A drone's battery pack hangs from its lid, which slides rearward on rails and closes a PP tray for good. Take the lid's underside as z 0 and its front edge as y 0. The tray's mouth is 25.6 × 46.2 mm with 0.8 mm walls round it. The rails' tops lie at z −0.1 and reach in from the bay walls at x ±15.2 to ±13.75; the deck above is at z 0.9. From the deck a sprung nose, 4 mm wide, dips to z 0.2 between y 39.5 and 42.1, and must hold the pack against a 5 N pull. Inside, a circuit board's top at z −5.6 has to be held down at x ±11.7, y 3.5, and the pouch cell, 6.5 mm thick with its top at z −1.1 and its rear end at y 46.8, has to stay covered and have room to swell. The joint must be tight and permanent. Yearly need: 200,000.

The gap between rails and deck is 1 mm, so the lid is a 0.8 mm plate. At 29.8 mm wide it lies 1.15 mm over each rail and still clears the bay walls.

The tray is PP, so the lid is too, and the two are welded by ultrasound. PP melts sharply and does best in a shear joint. A skirt 1 mm deep is therefore 0.2 mm larger a side than the mouth and melts its way in. Its last 0.4 mm tapers to less than the mouth, which centres the lid before welding. At that depth the skirt's rear run would end only 0.1 mm above the end of the pouch cell, where melt could reach the foil and where the cell, which thickens by about 5% or 0.3 mm in its life, would press on the skirt. Between x ±12 this run is therefore only 0.5 mm deep, with its taper in the last 0.2 mm; that leaves 0.6 mm over the cell, and 0.3 mm once it has swollen. The weld is about half as deep there, but still unbroken round the mouth. The sides and corners keep their 1 mm, as the cell's long edges are rounded off beneath them.

For the nose there is a pocket of 5.4 × 3 mm, 0.7 mm deep, with its front edge at y 39.5. That would leave only 0.1 mm of plate, so the floor bulges down and stays 0.7 mm thick over the cell.

Two 1.7 mm posts reach down to z −5.6 and hold the board. Everything faces up or down, so the injection mould needs no slides.

CAD program (build123d, mm):

```python
"""Battery lid. z = 0 is its underside, which lies on the tray's rim; y = 0 is its front edge."""

import math
from build123d import *

WALL = 0.8
DRAFT = 1
FINE_DRAFT = 0.6
KEEL_Z = 2.2
LATCH_Y = (33, 45)
LATCH_NOSE = 2.7
BOARD_T = 0.8
BATTERY_AT, BATTERY = (0, 2.85, KEEL_Z), (27.2, 47.8, 8.4)  # the tray's front face, in the drone's coordinates like LATCH_Y, and the tray's size
LID_W, LID_POCKET = 29.8, (5.4, 3, 0.7)  # the lid overhangs the tray and runs on the bay's rails; the latch drops into its pocket
LID_SKIRT, WELD_SHEAR = 1, 0.2  # the skirt is this much wider than the tray's mouth, a side, and melts into it as a shear joint
REAR_SKIRT = (12, 0.5, 0.2)  # the skirt is shallower over the cell's end: half width, depth, and height of its taper
CELL_BOARD_AT = (0, 5.9, 2)
LID_POST = (11.7, 3.5, 1.7)


def slope(degrees):
    return math.tan(math.radians(degrees))


def plan(points, z=0, inset=0, on=Plane.XY):
    """A face through (x, y) or (x, y, corner radius), z above the plane, moved in by inset."""
    spots = [Vector(p[0], p[1], z) for p in points]
    hand = math.copysign(1, sum(a.cross(b).Z for a, b in zip(spots, spots[1:] + spots[:1])))
    corners = []
    for k, spot in enumerate(spots):
        come, go = (spot - spots[k - 1]).normalized(), (spots[(k + 1) % len(spots)] - spot).normalized()
        turn = math.atan2(come.cross(go).Z, come.dot(go))
        left = Vector(0, 0, 1).cross(come + go).normalized()
        spot = spot + left * (hand * inset / math.cos(turn / 2))
        if len(points[k]) < 3 or not points[k][2]:
            corners.append([spot])
            continue
        r = max(points[k][2] - inset * hand * math.copysign(1, turn), 0.2)
        run = r * math.tan(abs(turn) / 2)
        corners.append([spot - come * run, spot + left * math.copysign(r / math.cos(turn / 2) - r, turn), spot + go * run])
    edges = []
    for corner, following in zip(corners, corners[1:] + corners[:1]):
        if len(corner) == 3:
            edges.append(Edge.make_three_point_arc(*corner))
        edges.append(Edge.make_line(corner[-1], following[0]))
    return on.location * Face(Wire(edges))


def rectangle(x0, x1, y0, y1, r=0):
    return [(x0, y0, r), (x1, y0, r), (x1, y1, r), (x0, y1, r)]


def through(*faces, ruled=True):
    return Solid.make_loft([face.outer_wire() for face in faces], ruled)


def block(points, z0, z1, draft=FINE_DRAFT, inset=0, on=Plane.XY):
    """The outline at z0, drawn out to z1 and narrowing by the draft."""
    return through(plan(points, z0, inset, on), plan(points, z1, inset + abs(z1 - z0) * slope(draft), on))


def post(at, d, z0, z1, draft=FINE_DRAFT, on=Plane.XY):
    """A boss or a core pin, d across at z0 and narrowing toward z1."""
    base = Plane(on.from_local_coords((at[0], at[1], z0)), x_dir=on.x_dir, z_dir=on.z_dir * math.copysign(1, z1 - z0))
    high = abs(z1 - z0)
    return Solid.make_cone(d / 2, d / 2 - high * slope(draft), high, base) if draft else Solid.make_cylinder(d / 2, high, base)


def pair(*shapes, about=Plane.YZ):
    return [*shapes, *(shape.mirror(about) for shape in shapes)]


def battery_outline():
    return rectangle(-BATTERY[0] / 2, BATTERY[0] / 2, 0, BATTERY[1], 1.2)


with BuildPart() as lid:
    add(block(rectangle(-LID_W / 2, LID_W / 2, 0, BATTERY[1], 0.4), 0, WALL, DRAFT))
    skirt = WALL - WELD_SHEAR
    add(through(*(plan(battery_outline(), z, inset) for z, inset in ((0, skirt), (0.4 - LID_SKIRT, skirt + 0.01), (-LID_SKIRT, WALL + 0.05)))))
    add(block(battery_outline(), 0, -LID_SKIRT - 0.1, -DRAFT, skirt + 0.9), mode=Mode.SUBTRACT)
    (half, shallow, taper), mouth = REAR_SKIRT, BATTERY[1] - WALL
    add(block([(mouth - 1, -shallow), (mouth - 0.05, -shallow), (mouth + 2 * WELD_SHEAR + 0.05, 2 * taper - shallow), (mouth + 2 * WELD_SHEAR + 0.05, -LID_SKIRT - 0.1),
               (mouth - 1, -LID_SKIRT - 0.1)], -half, half, 0, on=Plane.YZ), mode=Mode.SUBTRACT)  # keeps melt and skirt off the cell
    add(pair(post(LID_POST[:2], LID_POST[2], 0.1, CELL_BOARD_AT[2] + BOARD_T - BATTERY[2])))
    edge = LATCH_Y[1] - LATCH_NOSE - BATTERY_AT[1] + 0.05
    wide, long, deep = LID_POCKET
    pocket = rectangle(-wide / 2, wide / 2, edge, edge + long, 0.5)
    add(block(pocket, 0.1, 0.1 - deep, 20, -WALL))  # the pocket's floor keeps the cell covered
    add(block(pocket, WALL - deep, WALL + 0.1, -DRAFT), mode=Mode.SUBTRACT)

result = lid.part
```
